Every nozzle on a spraying boom has a small valve that stops dripping when the pump stops. This part closes the valve and holds its spring. The datum is the rim of the valve's housing.

- The housing has an M18 x 1.5 outside thread, from 5 to 13 mm below the rim.
- A rubber diaphragm, 16 mm across and 1 mm thick, lies on the rim and must be clamped at its edge to about 0.85 mm.
- On it stands a plunger with a 9 mm foot and a 3 mm stem. The stem needs guiding. A 4.4 mm shoulder on it, 8.5 mm above the datum, may rise only 0.5 mm.
- The spring, 6.5 mm outside, stands 2.5 mm above the datum and must be held to a length of 6.5 mm.
- Pressure under the diaphragm reaches 3.5 bar.
- It is undone by wet, gloved hands, in pesticide.
- 1,600 a year.

One ceiling, 9 mm above the datum, does two jobs. It holds the spring at 6.5 mm and stops the plunger's shoulder after 0.5 mm. A 3.3 mm hole through it guides the stem and lets air in and out behind the diaphragm.

A ring-shaped shoulder 0.85 mm above the datum clamps the diaphragm's edge. At 3.5 bar the diaphragm pushes with about 50 N, which the thread carries easily.

Polypropylene stands the chemicals, and 1,600 a year pay for a simple mould. Walls are kept between 2 and 2.8 mm as moulded, and the outside tapers slightly so that the part leaves the mould. The thread is tapped afterwards, which spares the mould an unscrewing core. A 2.5 mm stretch of plain bore above the thread gives the tap its run-out.

Six ribs stand out from the lower, 22 mm wide part for the fingers. The narrower top only needs to house the spring.

CAD program (CadQuery, mm):

```python
"""Valve cap. The rim of the valve's housing, the datum, is at z = 32."""

import cadquery as cq

NOZZLE_THREAD = 18
CAP_CORE = 16.5
CAP_RUN_OUT = 2.5
VALVE_RIM = 32
DIAPHRAGM_T = 1
PLUNGER_T = 1.5
SPRING_FITTED = 6.5


def section(points):
    """Half the section of a round piece, from (radius, height) points."""
    return cq.Workplane("XZ").polyline(points).close()


VALVE_CAP_RIM = (11, 21)


def cap_bore(seat, rim):
    """The core hole at the seat, and the thread from there to the rim."""
    return [(CAP_CORE / 2, seat), (CAP_CORE / 2, seat - CAP_RUN_OUT), (NOZZLE_THREAD / 2, seat - CAP_RUN_OUT), (NOZZLE_THREAD / 2, rim)]


VALVE_SHOULDER = VALVE_RIM + 0.85 * DIAPHRAGM_T
SPRING_FOOT = VALVE_RIM + DIAPHRAGM_T + PLUNGER_T
SPRING_TOP = SPRING_FOOT + SPRING_FITTED

cap = section([VALVE_CAP_RIM, (10.8, VALVE_SHOULDER + 2), (8.2, VALVE_SHOULDER + 2), (8, SPRING_TOP + 2), (1.65, SPRING_TOP + 2), (1.65, SPRING_TOP),
               (6, SPRING_TOP), (6.2, VALVE_SHOULDER), *cap_bore(VALVE_SHOULDER, VALVE_CAP_RIM[1])]).revolve(360, (0, 0, 0), (0, 1, 0))

# grip ribs
rib = cq.Solid.makeCone(1.4, 1, 12)
ribs = (
    cq.Workplane("XY", origin=(0, 0, VALVE_CAP_RIM[1]))
    .polarArray(10.8, 0, 360, 6)
    .eachpoint(lambda loc: rib.moved(loc))
)

result = cap.union(ribs)
```
